The outer shell of a toy robot's left drive pod hides the wheel, clamps the gear case and traps two dummy treads. Datum (mm): floor under the pod, x outward from the seam, y rearward, z up.

- Seam outline, (y,z,radius): (−46.5,3,3), (47,3,6), (54.5,13.5,4), (49,22,10), (32.5,38.7,4), (−24,38.7,14), (−47.5,22,14), (−53.8,14,2.5).
- Screws from the inner shell, 2 mm: (−44,13.5), (44,15); sockets Ø4.6, 1 deep.
- Gear case: faces to hold at x 2.95, (19.75,22.4), and x −1.9, (−26.6,14.5).
- Upper tread: y −20.5 to 32, half-width 11.3; tabs 6 wide, z 35.1–36.3, to x 12.7, at y −15, −1, 13, 27.
- Lower tread: half-width 12.2, ends at (−51.6,11), (50.6,8.6); tabs 5 wide, to x 13.7, at y −40 (z 5–6.8) and 38 (z 5–6).
- Its visible rail: y −24.7 to 21.7, z 3–7.8, to x 15.5.
- Rollers: Ø10, to x 5.5, on pins Ø2, to x 9.5, at (−40,5.8), (38,5).
- Tyre: Ø28, to x 6.5, at (−10,14).
- Pull: 67 N outward at the front screw.
- 200,000 yearly.

Everything inside can be trapped when this shell closes, so two screws are enough. Their bosses are 4.4 mm across and reach 1 mm past the seam into the inner shell's sockets, which locates the halves. A 67 N pull on one boss is 67 / 13.2 mm² = 5 MPa.

The shell is ABS, 1.7 mm thick and injection moulded along x. Ribs, posts and bosses all stand in that direction. Its outer face lies at x 16.7 and its edge is rounded in one smooth curve through five outlines.

Two hollow posts press on the gear case, one over the motor and one near the front. Slotted ribs take the upper tread's tabs. Short ribs lie over the roller pins and keep them in their beds, and struts tie these ribs to the screw bosses, because the rollers push up there.

The lower edge is notched so that the tread's rail shows. Four slanted slots, shallow panel lines and a badge recess 0.3 mm deep finish the face. What stands behind it can leave sink marks where it is thicker than 0.6 of the 1.7 mm wall, 1.0 mm. The struts and the upper tread's ribs are therefore 0.85 mm thick at their free edges, which their draft brings to 0.9 to 1.0 mm at the wall; started at 1.4 mm, they would reach 1.5 to 1.6 mm. The posts, the bosses and the ribs over the pins are still 1.4 to 1.8 mm thick there and likely to sink, so the mould has a spark-eroded grain on the face and its rounded edge to hide what they leave. The grain ends at x 11.5: from there to the seam the side has only 1.2° of draft, and a grained side would scuff as it leaves the mould.

The model, in CadQuery, with the grain as a comment:

```python
"""Pod shroud left."""

import math
import cadquery as cq

DRAFT = 0.7
RIB = 0.85  # at the free edge; with the draft it is at most 0.6 of the wall where it meets it, so that the face doesn't sink
PLAY, LEAD_IN = 0.1, 0.3  # play on each side
BOSS = 4.4
PILOT = 1.6
LINE_W, LINE_DEEP = 0.5, 0.3
POD_HALF = 16.7
POD_WALL = 1.7
POD = ((-46.5, 3, 3), (47, 3, 6), (54.5, 13.5, 4), (49, 22, 10), (32.5, 38.7, 4), (-24, 38.7, 14), (-47.5, 22, 14), (-53.8, 14, 2.5))  # y, z, radius
POD_EDGE = ((11.5, 0.25), (13.2, 0.75), (15, 2), (16.2, 3.4), (POD_HALF, 4.6))  # from the seam, drawn in by; the mould is grained from the first of these outward
POD_SCREWS = ((-44, 13.5), (44, 15))
VENTS, VENT_W, VENT_FOOT = ((-33.8, 12.8), (-28.4, 9.8), (-23, 6.8), (-17.6, 3.8)), 1.4, 19.2  # y at the foot, height
POD_LINES = (((-41, 21.5), (-36.4, 17.3), (-8, 17.3), (-5, 15.3), (18, 15.3)), ((-3, 19.3), (15.6, 19.3), (18, 17.6), (37, 17.6)))
POD_BADGE = ((-9, 25, 0.6), (23, 25, 0.6), (19.7, 31.7, 0.6), (-4.5, 31.7, 0.6), (-9, 28.5, 0.6))
POD_NOTCH = ((-25.5, 2, 0.5), (22.5, 2, 0.5), (19.5, 8, 1.5), (-22, 8, 1.5))
TOP_TREAD_Y = (-20.5, 32)
TOP_TREAD_HALF = 11.3
TOP_TABS, TOP_TAB_Z, TOP_TAB_X = (-15, -1, 13, 27), 35.1, 12.7
TREAD_HALF = 12.2
TREAD_NOSE = (-51.6, 11)
TREAD_TAIL = (50.6, 8.6)
TREAD_TAB_X, TREAD_TAB_Z = 13.7, 5
TYRE_D = 28
WHEEL_X = 2.5
AXLE_Y = -10
ROLLER_D, ROLLER_W, ROLLER_PIN = 10, 6, (2, 14)
ROLLERS = ((-40, ROLLER_D / 2 + 0.8), (38, ROLLER_D / 2))  # the front one is lifted, so that the tyre stays loaded
MODULE = 0.5
SMALL_TEETH = 10
LARGE_TEETH = 26
LAST_TEETH = 12
OUTPUT_TEETH = 30
PIN_CIRCLE = MODULE * (LAST_TEETH + OUTPUT_TEETH) / 2  # all three gear pins stand on it, round the axle
PIN_STEP = 2 * math.degrees(math.asin(MODULE * (SMALL_TEETH + LARGE_TEETH) / 4 / PIN_CIRCLE))
AXLE = (AXLE_Y, TYRE_D / 2)
CROWN_ANGLE = math.radians(25 + 2 * PIN_STEP)
CROWN = (AXLE_Y - PIN_CIRCLE * math.cos(CROWN_ANGLE), AXLE[1] + PIN_CIRCLE * math.sin(CROWN_ANGLE))
CASE_SEAM = -6
CASE_WALL = 1.3
CASE_LID = -1.9
CASE_POST = (-26.6, 14.5)
MOTOR_FLATS = 15.1
MOTOR_L = 25
MOTOR_Y = CROWN[0] + 11


def lean(length, degrees=DRAFT):
    return length * math.tan(math.radians(degrees))


def around(middle, size):
    return middle - size / 2, middle + size / 2


def peg(at, way, d, length):
    """A boss or a hole, d across at its start; it widens along the way by the draft."""
    return cq.Solid.makeCone(d / 2, d / 2 + lean(length), length, cq.Vector(*at), cq.Vector(way, 0, 0))


def rounded(corners, level, grow=0.0):
    """An outline of (y, z, radius) corners, anticlockwise, grown outward; a radius of 0 stays sharp."""
    points, arcs = [cq.Vector(c[0], c[1], 0) for c in corners], []
    for k, p in enumerate(points):
        a, b = (p - points[k - 1]).normalized(), (points[(k + 1) % len(points)] - p).normalized()
        out = (a + b).cross(cq.Vector(0, 0, 1)) * (1 / (1 + a.dot(b)))
        turn, radius = math.atan2(a.cross(b).z, a.dot(b)), corners[k][2] if len(corners[k]) > 2 else 0
        radius = max(radius + math.copysign(1, turn) * grow, min(radius, 1) / 2) if radius else 0
        p, leg = p + out * grow, radius * math.tan(abs(turn) / 2)
        ends = (p - a * leg, p + (b - a).normalized() * (radius * (1 / math.cos(turn / 2) - 1)), p + b * leg) if radius else (p,)
        arcs.append([(q.x, q.y) for q in ends])
    sketch = cq.Workplane("YZ", origin=(level, 0, 0)).moveTo(*arcs[0][0])
    for k, arc in enumerate(arcs):
        if k:
            sketch = sketch.lineTo(*arc[0])
        if len(arc) == 3:
            sketch = sketch.threePointArc(arc[1], arc[2])
    return sketch.close()


def prism(corners, start, end, grow=0.0, draft=DRAFT):
    """That outline from start to end along x; it widens on the way by the draft."""
    ends = rounded(corners, start, grow), rounded(corners, end, grow + lean(abs(end - start), draft))
    return cq.Solid.makeLoft([w.val() for w in ends], True)


def oblong(u, v, radius=0):
    (u0, u1), (v0, v1) = sorted(u), sorted(v)
    return (u0, v0, radius), (u1, v0, radius), (u1, v1, radius), (u0, v1, radius)


def stroke(a, b, width):
    """The outline of a slot from a to b."""
    a, b = cq.Vector(a[0], a[1], 0), cq.Vector(b[0], b[1], 0)
    along = (b - a).normalized() * (width / 2)
    across = cq.Vector(0, 0, 1).cross(along)
    return [(p.x, p.y, 0.45 * width) for p in (a - along - across, b + along - across, b + along + across, a - along + across)]


def pilot(at, length):
    """A hole with a lead-in at its mouth."""
    return (
        cq.Workplane("XY", origin=at)
        .polyline([(0, 0), (0, PILOT / 2 + LEAD_IN), (LEAD_IN, PILOT / 2), (length, PILOT / 2 + lean(length, -0.55)), (length, 0)])
        .close()
        .revolve(360, (0, 0, 0), (1, 0, 0))
    )


def pod_body(inset=0.0):
    """Half a pod, drawn in by inset; a room reaches past the seam."""
    last = len(POD_EDGE) - 1
    rows = [(x - inset * k / last, -(drawn + inset * (1 - 0.5 * k / last))) for k, (x, drawn) in enumerate(POD_EDGE)]
    band = cq.Solid.makeLoft([rounded(POD, -1 if inset else 0, -inset).val(), rounded(POD, *rows[0]).val()], True)
    return cq.Workplane(obj=band).union(cq.Solid.makeLoft([rounded(POD, *row).val() for row in rows]))


def tread_way():
    """The side view of the opening that the lower tread fills."""
    (y0, z0), (y1, z1) = TREAD_NOSE, TREAD_TAIL
    return (-60, -3), (60, -3), (60, z1 + PLAY), (y1 - 8, z1 + PLAY), (y1 - 12, 5.2), (y0 + 12, 5.2), (y0 + 8, z0 + PLAY), (-60, z0 + PLAY)


def pod_half():
    """The openings for the treads, and the ribs that hold treads and roller pins."""
    reach = WHEEL_X + ROLLER_W / 2 + 1
    part = (
        pod_body()
        .cut(pod_body(POD_WALL))
        .cut(prism(tread_way(), TREAD_HALF + PLAY, -1, draft=0.55))
        .cut(prism(oblong(TOP_TREAD_Y, (35.5, 50)), TOP_TREAD_HALF + PLAY, -1, PLAY, 0.55))
    )

    ribs = [prism(oblong(around(y, RIB), (TOP_TAB_Z - 1.8, 40)), TOP_TREAD_HALF + PLAY, 17) for y in TOP_TABS]
    ribs += [prism(oblong(around(y, 3), (z + 1.08, z + 2.7)), reach, 17, draft=0.55) for y, z in ROLLERS]  # the pins bear on these
    ribs += [prism(stroke((y, z + 2.2), boss, RIB), reach, 17, draft=0.55) for (y, z), boss in zip(ROLLERS, POD_SCREWS)]  # struts to the screw bosses
    room = pod_body(POD_WALL - 0.6)
    for rib in ribs:
        part = part.union(room.intersect(rib))

    part = part.cut(
        cq.Workplane("XY", origin=(0, 0, TOP_TAB_Z - 0.05))
        .pushPoints([(0, y) for y in TOP_TABS])
        .box(TOP_TAB_X + PLAY, 6.2, 1.3, centered=(False, True, False))
    )
    for y, z in ROLLERS:
        low, high = TREAD_TAB_Z - 0.05, z + ROLLER_PIN[0] / 2 + 0.02
        part = part.cut(
            cq.Workplane("XY", origin=(0, y, low)).box(TREAD_TAB_X + PLAY, 5.2, high - low, centered=(False, True, False))
        )
    return part


def make_pod_shroud_left():
    face = POD_HALF - LINE_DEEP
    motor_post = (MOTOR_Y + MOTOR_L / 2, CROWN[1])
    part = pod_half()
    for y, z in POD_SCREWS:
        part = part.union(peg((-1, y, z), 1, BOSS, POD_HALF))

    # two posts hold the gear case against the inner shell
    part = (
        part.union(peg((CASE_SEAM + MOTOR_FLATS / 2 + PLAY + CASE_WALL, *motor_post), 1, 7, 12.5))
        .union(peg((CASE_LID, *CASE_POST), 1, 4, POD_HALF - CASE_LID - 1))
        .cut(peg((face - POD_WALL, *motor_post), -1, 4.2, 14))
        .cut(peg((face - POD_WALL, *CASE_POST), -1, 1.6, 18))
    )

    part = part.cut(prism(POD_NOTCH, 20, 5))
    for y, high in VENTS:
        part = part.cut(prism(stroke((y, VENT_FOOT), (y + high, VENT_FOOT + high), VENT_W), POD_HALF - 3.5, POD_HALF + 1, draft=0))
    part = part.cut(prism(POD_BADGE, face, POD_HALF + 1, draft=20))
    for line in POD_LINES:
        for a, b in zip(line, line[1:]):
            part = part.cut(rounded(stroke(a, b, LINE_W), face).extrude(1))
    for y, z in POD_SCREWS:
        part = part.cut(pilot((-1, y, z), POD_HALF - POD_WALL + 0.6))
    return part


result = make_pod_shroud_left()
```
